On a quadcopter's tilting camera cradle, the driven side wall links a servo to the rest of the cradle. Take the tilt axis as datum, with y to the rear and z up: the servo's two-armed horn lies upright against the outer face, 15 mm long each way, with M2 holes at z = ±11 and a screw head up to 4 mm across in its middle. Inside, a 2 mm floor plate centred at z = −22 has an 8 mm tab at y = −2.5, and a 2 mm back plate centred at y = 6.5 has an 8 mm tab at z = −23 and takes an M3 screw at z = −11. The wall turns through 90° with a 100 g camera, sees 0.15 N m if the servo stalls, and must stay within 35 mm of the axis to clear the ground; 500 a year.

Stall torque sets the load: over two horn screws 22 mm apart it gives 0.15 / 0.022 = 6.8 N each. A flat wall routed from 2 mm PA6 sheet takes that, with through screws and nuts, since self-tapping screws would have little to bite in one plate.

The wall is 20 mm wide and runs from z = 15, the end of the horn, down to z = −31, past the floor and back joints. With 5 mm rounds at the bottom it sweeps 31.5 mm, inside the 35 mm allowed.

A 5 mm hole on the axis lets the horn's centre screw and a driver through, so the cradle can be taken off the servo without being dismantled. Two slots, 0.06 mm shorter than the tabs, grip the floor and back. Their mouths are chamfered on the inner face, and a 3.2 mm hole takes the M3 screw.

The model, in CadQuery:

```python
"""Horn cheek, lying on its outer face: x points to the front (the brief's -y), y is the brief's z, and z points into the cradle."""

import cadquery as cq

T = 2  # black nylon sheet. Stock runs up to 0.26 over: it is sorted into lots, and each lot is cut with its thickest reading here
PLAY = 0.05  # slot over the lot's thickest sheet
GRIP = 0.06  # tab over its slot's length: a thumb press between two cut sizes, whatever the sheet's thickness
RELIEF = 0.85  # radius of the reliefs in a slot's corners
MOUTH = 0.3
SHORT_TAB = 8
M3_HOLE, M2_HOLE = 3.2, 2.2
HORN_SCREW_R = 11
CRADLE_LOW = -31
CHEEK_W = 20
CHEEK_TOP = 15
FLOOR_Z = -22
FLOOR_TAB_Y = -2.5
BACK_Y = 6.5
BACK_TAB_Z = -23
BACK_SCREW_Z = -11
HORN_HOLE = 5  # clears the horn's centre screw


def slot(length):
    """The slot for a tab, along x. Its reliefs go sideways, and leave both end walls whole."""
    return (
        cq.Workplane("XY")
        .rect(length, T + PLAY)
        .extrude(T)
        .rarray(length - 2 * RELIEF, 1, 2, 1)
        .slot2D(T + PLAY + 2 * RELIEF, 2 * RELIEF, 90)
        .extrude(T)
    )


def mortise(tab):
    """What is cut from a plate for a tab that is pressed in from its top face: the slot and its chamfer."""
    mouth = (
        cq.Workplane("XY", origin=(0, 0, T))
        .slot2D(tab - GRIP + 2 * MOUTH, T + PLAY + 2 * MOUTH)
        .extrude(-2 * MOUTH, taper=45)
    )
    return slot(tab - GRIP).union(mouth)


def cheek(hand):
    """The wall about the tilt axis, with slots for floor and back, and the hole for the back's screw. The top face looks into the cradle; hand is the sign that turns the brief's y into x, here -1."""
    tab_slot = mortise(SHORT_TAB)
    return (
        cq.Workplane("XY", origin=(0, CRADLE_LOW, 0))
        .box(CHEEK_W, CHEEK_TOP - CRADLE_LOW, T, centered=(True, False, False))
        .edges("|Z and >Y")
        .fillet(8)
        .edges("|Z and <Y")
        .fillet(5)
        .cut(tab_slot.translate((hand * FLOOR_TAB_Y, FLOOR_Z, 0)))
        .cut(tab_slot.rotate((0, 0, 0), (0, 0, 1), 90).translate((hand * BACK_Y, BACK_TAB_Z, 0)))
        .faces(">Z")
        .workplane(origin=(0, 0, 0))
        .pushPoints([(hand * BACK_Y, BACK_SCREW_Z)])
        .hole(M3_HOLE)
    )


result = (
    cheek(-1)
    .faces(">Z")
    .workplane(origin=(0, 0, 0))
    .hole(HORN_HOLE)
    .faces(">Z")
    .workplane(origin=(0, 0, 0))
    .pushPoints([(0, -HORN_SCREW_R), (0, HORN_SCREW_R)])
    .hole(M2_HOLE)
)
```
